A robot's cast aluminium arm is bolted to its shoulder reducer by three clusters of four M10 socket screws, and each cluster needs a part under its heads that protects the casting, which yields at about 200 MPa. Measured from the joint's axis along the cluster's centreline, the screws stand at 44.8 mm, 10.35 mm to each side, and at 64.2 mm, 10.2 mm to each side; their heads are 16 mm across, the holes in the arm 11 mm, and each screw is tightened to 38 kN. The seat is a milled flat of 150 mm diameter round the axis, with a grease plug at its centre. The joint reverses all day among weld spatter, and 1,200 parts are needed a year.

A bare head bears on π/4 × (16² − 11²) = 106 mm², and 38 kN on that is 358 MPa, well over what the casting takes. One plate under all four heads spreads the load. At 39 × 40 mm, less corners and holes, it has about 1,100 mm², so 152 kN gives 138 MPa on average.

C45 is hard enough for the heads, and 5 mm of it carries the load out past their rims. The part is flat with plain holes, so it is cut by laser, tumbled to take off the burr, and blackened.

The four 11 mm holes match those in the arm. The outline keeps every head fully on the plate. Its corners are rounded to 9.5 mm, which brings the farthest point to 74.4 mm from the axis, inside the flat's 75 mm radius. The inner edge at 34.5 mm leaves the grease plug free.

The part in CadQuery (millimetres):

```python
"""Shoulder pressure plate. Lies under one cluster of four bolts."""

import math
import cadquery as cq

CLEAR = {3: 3.4, 4: 4.5, 5: 5.5, 6: 6.6, 8: 9, 10: 11, 12: 13.5}


def polar(r, angle):
    return r * math.cos(math.radians(angle)), r * math.sin(math.radians(angle))


PRESSURE_T = 5  # steel plates spread the carrier bolts' preload over the aluminium

cluster = [polar(r, side * spread) for r, spread in ((65, 9), (46, 13)) for side in (1, -1)]

holes = cq.Workplane("XY").pushPoints(cluster).circle(CLEAR[10] / 2).extrude(PRESSURE_T)

result = (
    cq.Workplane("XY")
    .center((34.5 + 73.5) / 2, 0)
    .rect(73.5 - 34.5, 40)
    .extrude(PRESSURE_T)
    .edges("|Z")
    .fillet(9.5)
    .cut(holes)
)
```
